In a UV detector, all the solvent from a cartridge passes between two silica windows. This part holds them and leads the liquid through. Datum: the point where light path (x) and flow (y) cross.

- Light path between the windows: 0.3 mm.
- Each window comes in a steel retainer, 7.8 long, with an M10 x 1 thread and an 8.6 mm nose that seats on this part. A 3 mm window rod reaches 1.05 beyond the seat. A 5 x 1 O-ring seals on the same seat.
- Retainers may not stand out: the slot round the part is 18.2 wide in x.
- Flat-bottomed 1/4-28 UNF ports at both ends in y, within 64 overall.
- It rests on a face 8 below the datum, held by M3 screws at (-5.5, -8.5) and (5.5, 8.5).
- 300 mL/min at 5 bar, any organic solvent.
- 600 a year.

The light path is set by one dimension here: the web between the two seats. It must be 0.3 + 2 x 1.05 = 2.4 thick. Two retainers of 7.8 then make the block 18 wide, flush on both sides and 0.1 clear of the slot.

I mill it from 316, 18 x 40 x 16, so the light axis is 8 above its base. From each side a bore of 9 runs down to the web, threaded M10 x 1 for its first 5.5. A 5 mm opening through the web leaves 1 mm round the 3 mm rods, so liquid can also pass beside the narrow gap.

The flow passage is 1.2 across, which leaves 0.6 of web on either side of it. At 5 mL/s the liquid runs at 4.4 m/s there. The two M3 holes sit diagonally, between retainer bores and ports.

The part in build123d (millimetres):

```python
"""Flow cell. Two rod windows stand 0.3 apart in the stream: a peak of 33 mM at 1000 L/(mol cm) reads 1 AU."""

from build123d import *

X, Y, Z = Vector(1, 0, 0), Vector(0, 1, 0), Vector(0, 0, 1)
CLEAR = {3: 3.4, 4: 4.5, 5: 5.5}
PORT_D = 6.35
PORT_PILOT = 5.5
PORT_THREAD = 7
PORT_DEPTH = 9
PASSAGE = 2
FINE_PITCH = 1
CELL = (18, 40, 16)
CELL_SCREWS = [(-5.5, -8.5), (5.5, 8.5)]
CELL_WEB = 2.4
APERTURE = 5
CELL_PASSAGE = 1.2
RETAINER_D = 10
RETAINER_THREAD = 5.5
RETAINER_L = (CELL[0] - CELL_WEB) / 2


def holes(d, depth, mouths, way):
    """Holes that start at the mouths and run along way."""
    with Locations(*[Plane(Vector(mouth), z_dir=way) for mouth in mouths]):
        Cylinder(d / 2, depth, align=(Align.CENTER, Align.CENTER, Align.MIN), mode=Mode.SUBTRACT)


def port(mouth, way, passage, bore=PASSAGE, d=PORT_D, pilot=PORT_PILOT):
    """A flat-bottomed port, 1/4-28 UNF unless given, and the passage behind it."""
    holes(d, PORT_THREAD, [mouth], way)
    holes(pilot, PORT_DEPTH, [mouth], way)
    holes(bore, passage, [mouth], way)


def on(z, spots):
    return [(x, y, z) for x, y in spots]


w, length, h = CELL
with BuildPart() as cell:
    Box(*CELL)
    for side in (-1, 1):
        port((0, side * length / 2, 0), -Y * side, length / 2, CELL_PASSAGE)
        for d, depth in ((RETAINER_D, RETAINER_THREAD), (RETAINER_D - FINE_PITCH, RETAINER_L), (APERTURE, w / 2)):  # M10 x 1
            holes(d, depth, [(side * w / 2, 0, 0)], -X * side)
    holes(CLEAR[3], h, on(h / 2, CELL_SCREWS), -Z)

result = cell.part
```
